Behind a welding robot's shoulder hangs a spool of wire, and this upright carries its bracket. It stands against a machined vertical face with two M10 threads. Measured from the deck below, the lower thread is 18 mm up, and the upper one is 40 mm up and 22 mm further back. The face ends 60 mm above the deck. The bracket's leg is an 8 mm steel plate whose outer side lies in the plane of that face. Its foot, 64 mm above the deck, is 40 mm wide, from 9 mm ahead of the lower thread to 31 mm behind it. From there the front edge rises upright, and the rear edge leans back 44°. It is welded on. A round shield of 178 mm radius wraps the spool and passes over the post, from 12 mm outside the machined face outward; its centre is 250 mm above the deck and 127 mm behind the foot's middle. Bracket and full spool weigh about 20 kg, centred 127 mm behind the foot's middle; allow three times their weight for the robot's jerks. We build 300 a year.

Three times 20 kg is about 600 N, and at 127 mm it bends the post with 76 N m. A 50 x 50 x 3 mm square tube in S235 with rounded corners has a section modulus of about 7,800 mm³, so the stress is about 10 MPa. The size comes from the joints: 50 mm leaves 5 mm on each side of the leg's 40 mm foot, which gives room for a fillet weld at its front edge. That strip is the tube's rounded corner, of 6 mm radius, so the weld runs down onto the curve.

The tube is sawn to length and drilled, with no other work. It starts 3 mm above the deck, so it seats on the machined face only. Its top is sawn at 45°, 122 mm above the deck at the middle, and so stays 2 mm clear of the shield; a square end at that height would run into it. The leg's front edge then lies on the post for 78 mm, which is the length of its weld. The rear edge runs off the post after 7 mm, so the second weld goes along the sawn top, where the flat of the 3 mm wall meets the plate for 54 mm.

Two 11 mm holes go through both walls for the M10 bolts. The bolts need spacer sleeves inside, or tightening them would draw the 3 mm walls together.

CAD program (build123d, mm):

```python
"""Spool post, in the robot's coordinates: the deck is at z = 270, the machined face at x = 110, the lower thread at y = 26, and +Y points to the rear."""

import math
from collections import namedtuple
from build123d import *

LEAD_IN = 0.6
PITCH = {3: 0.5, 4: 0.7, 5: 0.8, 6: 1, 8: 1.25, 10: 1.5, 12: 1.75, 16: 2, 32: 1.5, 36: 1.5}  # M32 and M36 are the fine threads of glands
CLEAR = {3: 3.4, 4: 4.5, 5: 5.5, 6: 6.6, 8: 9, 10: 11, 12: 13.5, 16: 18}
GROOVE_WIDE = 2.8


def polar(r, angle, at=(0, 0)):
    return at[0] + r * math.cos(math.radians(angle)), at[1] + r * math.sin(math.radians(angle))


def rect(u0, u1, v0, v1, r=0):
    return [(u0, v0, r), (u1, v0, r), (u1, v1, r), (u0, v1, r)]


def square(side, r=0, at=(0, 0)):
    return rect(at[0] - side / 2, at[0] + side / 2, at[1] - side / 2, at[1] + side / 2, r)


def swung(corners, angle, at=(0, 0)):
    """Corners turned about the origin, then shifted."""
    return [(*polar(math.hypot(u, v), math.degrees(math.atan2(v, u)) + angle, at), *r) for u, v, *r in corners]


WALL_FACE = 110
POST_BOLTS = [(26, 288), (48, 310)]
POST_SIDE, POST_WALL, POST_Y, POST_LOW, POST_TOP = 50, 3, 37, 273, 392
WAY = {"X": Vector(1, 0, 0), "Y": Vector(0, 1, 0), "Z": Vector(0, 0, 1)}
CUT = Mode.SUBTRACT


def spot(axis, level, u, v):
    """A point at that level along an axis; u and v are the other two coordinates, in the order x, y, z."""
    return Vector({"X": (level, u, v), "Y": (u, level, v), "Z": (u, v, level)}[axis[-1]])


def rim(corners, place):
    """A closed wire through corners (u, v, radius)."""
    points, bends, edges = [Vector(*c[:2]) for c in corners], [], []
    for k, corner in enumerate(corners):
        p, r = points[k], corner[2] if len(corner) > 2 else 0
        a, b = (points[k - 1] - p).normalized(), (points[(k + 1) % len(points)] - p).normalized()
        half = math.radians(a.get_angle(b)) / 2
        bends.append([p + a * (r / math.tan(half)), p + (a + b).normalized() * (r / math.sin(half) - r), p + b * (r / math.tan(half))] if r else [p])
    for bend, after in zip(bends, bends[1:] + bends[:1]):
        if len(bend) > 1:
            edges.append(Edge.make_three_point_arc(*(place(p.X, p.Y) for p in bend)))
        if (after[0] - bend[-1]).length > 1e-6:
            edges.append(Edge.make_line(place(bend[-1].X, bend[-1].Y), place(after[0].X, after[0].Y)))
    return Wire(edges)


def sketch(axis, level, corners):
    return Face(rim(corners, lambda u, v: spot(axis, level, u, v)))


def prism(axis, corners, start, end, mode=Mode.ADD):
    """Extrudes an outline from one level to another."""
    return extrude(sketch(axis, start, corners), end - start, dir=WAY[axis], mode=mode)


def lathe(axis, profile, at=(0, 0), mode=Mode.ADD):
    """Revolves a profile of (radius, level, corner radius)."""
    return revolve(Face(rim(profile, lambda r, level: spot(axis, level, at[0] - r, at[1]))), Axis(spot(axis, 0, *at), WAY[axis]), mode=mode)


def rods(axis, d, start, end, points=((0, 0),), mode=Mode.ADD):
    """Round bosses, or with CUT round holes, from one level to another."""
    return extrude([Face(Wire.make_circle(d / 2, Plane(spot(axis, start, *p), z_dir=WAY[axis]))) for p in points], end - start, dir=WAY[axis], mode=mode)


def stepped(*steps):
    """A profile from (diameter, from, to) along the outside and back along the inside."""
    points = [(d / 2, z) for d, a, b in steps for z in (a, b)]
    return [p for k, p in enumerate(points) if p != points[k - 1]]


Feature = namedtuple("Feature", "kind name side level depth shape d over cored point lead", defaults=(0, 0, 0, 0, (LEAD_IN, 45)))


def drilled(name, side, level, depth, d, points, over=0):
    return Feature("drill", name, side, level, depth, points, d, over)


def cutters(f):
    """The room that a feature takes."""
    axis, out, aside = f.side[1], 1 if f.side[0] == "+" else -1, Mode.PRIVATE
    top, floor = f.level + out * f.over, f.level - out * f.depth
    if f.kind in ("face", "pad", "pocket"):
        return [prism(axis, f.shape, floor, top + out * 0.5 * (f.kind == "face"), aside)]
    if f.kind == "contour":
        return [extrude(Face(sketch(axis, floor, square(2000)).outer_wire(), [sketch(axis, floor, f.shape).outer_wire()]), top - floor, dir=WAY[axis], mode=aside)]
    if f.kind == "back face":
        return [lathe(axis, stepped((f.cored + 10, floor, top), (f.d, top, floor)), f.shape[0], aside)]
    if f.kind == "seat":
        wide, angle = f.lead
        return [lathe(axis, [(0, top), (f.d / 2 + wide, top), (f.d / 2, top - out * wide / math.tan(math.radians(angle))), (f.d / 2, floor), (0, floor)], f.shape[0], aside)]
    if f.kind == "groove":
        return [lathe(axis, stepped((f.d + GROOVE_WIDE, floor, top), (f.d - GROOVE_WIDE, top, floor)), f.shape[0], aside)]
    if f.kind.endswith("slot"):
        (u0, v0), (u1, v1) = f.shape
        outline = rect(-f.d / 2, math.dist(*f.shape) + f.d / 2, -f.d / 2, f.d / 2, f.d / 2)
        return [prism(axis, swung(outline, math.degrees(math.atan2(v1 - v0, u1 - u0)), (u0, v0)), floor, top, aside)]
    if f.kind == "ream":
        pilot, end = f.d / 2 - 0.1, floor - out * 0.5
        return [lathe(axis, [(0, top), (f.d / 2, top), (f.d / 2, floor), (pilot, floor), (pilot, end), (0, end - out * f.point)], at, aside) for at in f.shape]
    drill = [rods(axis, f.d - PITCH[f.d], floor - out * 2 * PITCH[f.d], floor, f.shape, aside)] if f.kind == "tap" else []
    return [rods(axis, f.d, floor, top, f.shape, aside), *drill]


def machine(features):
    """Cuts machined features from the piece that is being built: the faces first, then the rest."""
    for batch in [*([f] for f in features if f.kind == "face"), [f for f in features if f.kind != "face"]]:
        add([solid for f in batch for cut in cutters(f) for solid in cut.solids()], mode=CUT)


POST_HOLES = [drilled("bolt holes", "+X", WALL_FACE + POST_SIDE, POST_SIDE, CLEAR[10], POST_BOLTS)]

x, y = WALL_FACE + POST_SIDE / 2, POST_Y
with BuildPart() as p:
    prism("Z", square(POST_SIDE, 2 * POST_WALL, (x, y)), POST_LOW, POST_TOP + POST_SIDE)
    prism("Z", square(POST_SIDE - 2 * POST_WALL, POST_WALL, (x, y)), POST_LOW, POST_TOP + POST_SIDE, CUT)
    split(bisect_by=Plane((x, y, POST_TOP), z_dir=(0, 1, 1)), keep=Keep.BOTTOM)
    machine(POST_HOLES)

result = p.part
```
